Inside a driverless pallet stacker, a 6 mm aluminium plate with the motor controller and switchgear stands parallel to a 25 mm steel bulkhead. Design the support that holds one of its four corners; we need 1,200 a year. Measured from the bulkhead's face, a sprung guide unit behind the plate reaches out 70 mm, and the plate's back must lie between 71 and 75 mm. The plate has a 6.6 mm hole at each corner for an M6 x 16 screw, put in from the front. Plate and equipment weigh about 5 kg; allow for shocks of 5 g. The chassis is painted before the plate goes on.

The length comes first: 72 mm puts the plate 2 mm clear of the guide unit. A plain round post does the rest. I turn it from 16 mm S235 bar, which welds straight to the bulkhead, so nothing is needed on the far side.

At 5 g each post takes 5 × 9.81 × 5 / 4 = 61 N. Over 72 mm that is 4.4 Nm, or 11 MPa at the foot, so strength doesn't set the diameter. Sixteen leaves 5 mm of wall round an M6 thread and a good ring of weld.

The screw reaches 10 mm past the plate. The thread is 15 deep and blind, with the drilled hole running on beyond it, so the screw clamps before it bottoms. Both ends have a 0.5 chamfer. The post is powder coated with the chassis, its thread masked.

CAD program (CadQuery, mm):

```python
"""Long post."""

import math
import cadquery as cq

LONG_POST = 72
POST_D = 16
POST_THREAD = 15
PITCH = {3: 0.5, 4: 0.7, 5: 0.8, 6: 1, 8: 1.25, 10: 1.5, 16: 2, 40: 1.5}


def tan(degrees):
    return math.tan(math.radians(degrees))


def blind_thread(d, start, end):
    """A tapped hole from z = -start to -end, with the drilled hole and its point beyond."""
    core, floor = (math.ceil((d - PITCH[d]) * 10) / 10) / 2, end + 2 * PITCH[d]
    return (
        cq.Workplane("XZ")
        .polyline([
            (0, -start), (d / 2, -start), (d / 2, -end),
            (core, -end), (core, -floor), (0, -floor - core / tan(59)),
        ])
        .close()
        .revolve(360, (0, 0), (0, 1))
    )


length = LONG_POST

result = (
    cq.Workplane("XY")
    .circle(POST_D / 2)
    .extrude(length)
    .edges("%CIRCLE")
    .chamfer(0.5)
    .cut(blind_thread(6, 0, POST_THREAD).translate((0, 0, length)))
)
```
